This is the walking surface of an anti-static floor tile for computer rooms.

- It lies on a flat steel cover, 597.4 mm square, which is painted black.
- A frame of edge strips surrounds it, 597.8 mm between inner faces. The frame can be made for a face up to 2 mm thick, and shields its edges.
- Resistance from the surface through to earthed steel: 1 to 1,000 megohms, so charge drains without a dangerous current.
- Shoes, trolley castors and cabinet feet, up to 2,950 N on a 25 mm square.
- A suction lifter must hold on it.
- 200,000 a year, in a product where cost is watched.

Dissipative high-pressure phenolic laminate meets the wear and the resistance in one bought sheet. Bare steel would drain charge, but with almost no resistance; ceramic would need a thicker edge and weighs more.

I take 1.6 mm. The steel underneath carries the load, so the face only has to wear and spread 4.7 MPa from a castor. A film of conductive glue joins it to the cover, so charge leaves over the whole area. That needs bare steel under the glue: ordinary paint would insulate it, so the cover's top must be masked when the cover is painted.

It is a plain square of 597.4 mm, the cover's size, which leaves 0.2 mm a side to the frame. The frame sets the tile's outside size, so the routing needs no finer tolerance than that gap. With no holes or steps, the sheet is held by vacuum while it is routed, and a suction lifter finds a smooth surface anywhere.

The part in CadQuery (millimetres):

```python
"""Laminate."""

import cadquery as cq

MODULE = 600
PANEL = MODULE - 0.2
LAMINATE_T = 1.6
TRIM_T = 1
GLUE = 0.2  # takes up the shell's scatter, as the trims are glued on in a jig of the panel's size
SHELL = PANEL - 2 * (TRIM_T + GLUE)

result = cq.Workplane("XY").box(SHELL, SHELL, LAMINATE_T, centered=(True, True, False))
```
